A mobile robot navigates with a lidar that must look over people and goods up to 2.1 m high, and this column lifts it from a cabinet roof 1560 mm above the floor, in halls with 2.7 m of headroom. The lidar's window begins 120 mm and ends 175 mm above the column's top. A 12 mm plate is welded into each end, and a hood 200 mm wide inside slips over the top, with four screw holes for M4, 15 mm down and 70 mm either side of the middle on two opposite faces. A camera on the rear face, centred 632 mm above the roof, has M4 screws at (−13, 24) and (13, −24) from its centre and a lead through the middle. Allow for someone pulling at the top with 500 N. We build 30 a year.

A length of square tube does the whole job: it is flat where hood and camera sit, and the leads run up inside. I saw it from S235, 200 × 200 × 4 mm, to match the hood.

At 715 mm long it puts the lidar's window at 1560 + 715 + 120 = 2395 mm, nearly 300 above the goods, and the top at 2450, well under the headroom.

Strength does not matter here. Five hundred newtons at the top make 358 N m, which is about 2 MPa. The 4 mm wall is useful for another reason: an M4 thread holds in it directly, so hood and camera need no nuts inside a closed tube. Six such threads and a 14 mm hole for the camera's lead are drilled on a jig. The tube is powder-coated after its end plates are welded in.

The part in FreeCAD (millimetres):

```python
"""Mast."""

import FreeCAD as App
import Part
from FreeCAD import Vector


def drilled(body, places, diameter, depth):
    # each tool stands 1 proud of the wall on both sides
    tools = [Part.makeCylinder(diameter / 2, depth + 2, point + way, way * -1) for point, way in places]
    return body.cut(tools)


def threaded(body, places, m, depth):
    """Threads right through."""
    return drilled(body, places, m, depth)


CAB_TOP = 1560
MAST = 200
MAST_T = 4
MAST_EDGE = 10
MAST_TOP = 2275


def rounded_bar(side, length, edge):
    bar = Part.makeBox(side, side, length, Vector(-side / 2, -side / 2, 0))
    upright = [e for e in bar.Edges if e.BoundBox.ZLength > length / 2]
    return bar.makeFillet(edge, upright)


def square_tube(length, side, wall, edge):
    return rounded_bar(side, length, edge).cut(rounded_bar(side - 2 * wall, length, edge - wall))


MAST_L = MAST_TOP - CAB_TOP
HOOD_SCREWS = [(Vector(x, side * MAST / 2, MAST_L - 15), Vector(0, side, 0)) for side in (-1, 1) for x in (-70, 70)]
CAMERA_AT = Vector(MAST / 2, 0, 632)
CAMERA_SCREWS = [(CAMERA_AT + Vector(0, y, z), Vector(1, 0, 0)) for y, z in [(-13, 24), (13, -24)]]

mast = square_tube(MAST_L, MAST, MAST_T, MAST_EDGE)
mast = threaded(mast, HOOD_SCREWS + CAMERA_SCREWS, 4, MAST_T)
mast = drilled(mast, [(CAMERA_AT, Vector(1, 0, 0))], 14, MAST_T)

result = mast
Part.show(result)
```
